A lid handle turns two of these, one at each side and facing opposite ways, to push a carriage down. Datum: the inner end face on the axis of rotation, z outward, mm.

- Bush in the lid's wall: bore 22, z = 10.5 to 18.5.
- Handle hub: bears on the outer end at z = 33; M5 screw on the axis and a 4 mm pin, 12 long, 7.5 off it.
- Carriage: a cross slot for a 4 mm pin that stands 4 out of the inner end. It must move 4.7 over 68° of turn and end at dead centre, loaded with 70 N.
- Sprung 5 mm ball at z = 4, on the side away from the pin at dead centre. It must sink 0.8 and click at both ends of the turn.
- A catch on the left side rests on a 24 mm cylinder at z = 19.3 to 22.8.

A hand on the handle can bring 3.4 N m to each. Yearly need: 6,000.

Apart from the pins, everything it meets is round and on one axis, so it is turned from stainless 303 bar and finished on the mill.

The throw follows from the stroke: 4.7 / (1 − cos 68°) = 7.5 mm. That is also the hub pin's offset, so one 4 mm hole right through serves both pins. It leaves 1.5 mm of wall to the 22 mm journal. The hub pin takes 3,400 / 7.5 = 450 N, or 36 MPa in shear.

The journal is 18.7 mm long. It steps up to 24 mm just outside the bush, which locates the crank sideways and gives the catch its rest.

The ball needs two grooves, 68° apart. I cut three, 0.8 mm deep: one opposite the pin and one 68° to each side. The part then works on either side of the lid.

The model, in CadQuery:

```python
"""Crank."""

import cadquery as cq

HANDLE_UP = 68
HUB_X = 131
CRANK_X = 98
JOURNAL_D = 22
CRANK_D = 24
THROW = 7.5
BUSH_X = 115
JOURNAL_L, CRANK_L = BUSH_X + 1.7 - CRANK_X, HUB_X - CRANK_X
DETENT_DEPTH = 0.8
DETENT_R = 3
DETENT_L = 8


def pitch_of(d):
    return {3: 0.5, 4: 0.7, 5: 0.8}[d]


def tapped(body, d, depth):
    """Blind threads, drilled three pitches deeper."""
    body = body.faces(">Z").workplane().hole(d, depth)
    return body.faces(">Z").workplane().hole(d - pitch_of(d), depth + 3 * pitch_of(d))


DETENT_AT = JOURNAL_D / 2 - DETENT_DEPTH + DETENT_R

p = (
    cq.Workplane("XY")
    .circle(JOURNAL_D / 2)
    .extrude(JOURNAL_L)
    .faces("<Z")
    .edges()
    .chamfer(0.5)
    .faces(">Z")
    .workplane()
    .circle(CRANK_D / 2)
    .extrude(CRANK_L - JOURNAL_L)
    .faces(">Z")
    .workplane()
    .pushPoints([(THROW, 0)])
    .hole(4)
)
p = tapped(p, 5, 11)

detents = (
    cq.Workplane("XY")
    .polarArray(DETENT_AT, 180 - HANDLE_UP, 2 * HANDLE_UP, 3)
    .circle(DETENT_R)
    .extrude(DETENT_L)
)

result = p.cut(detents)
```
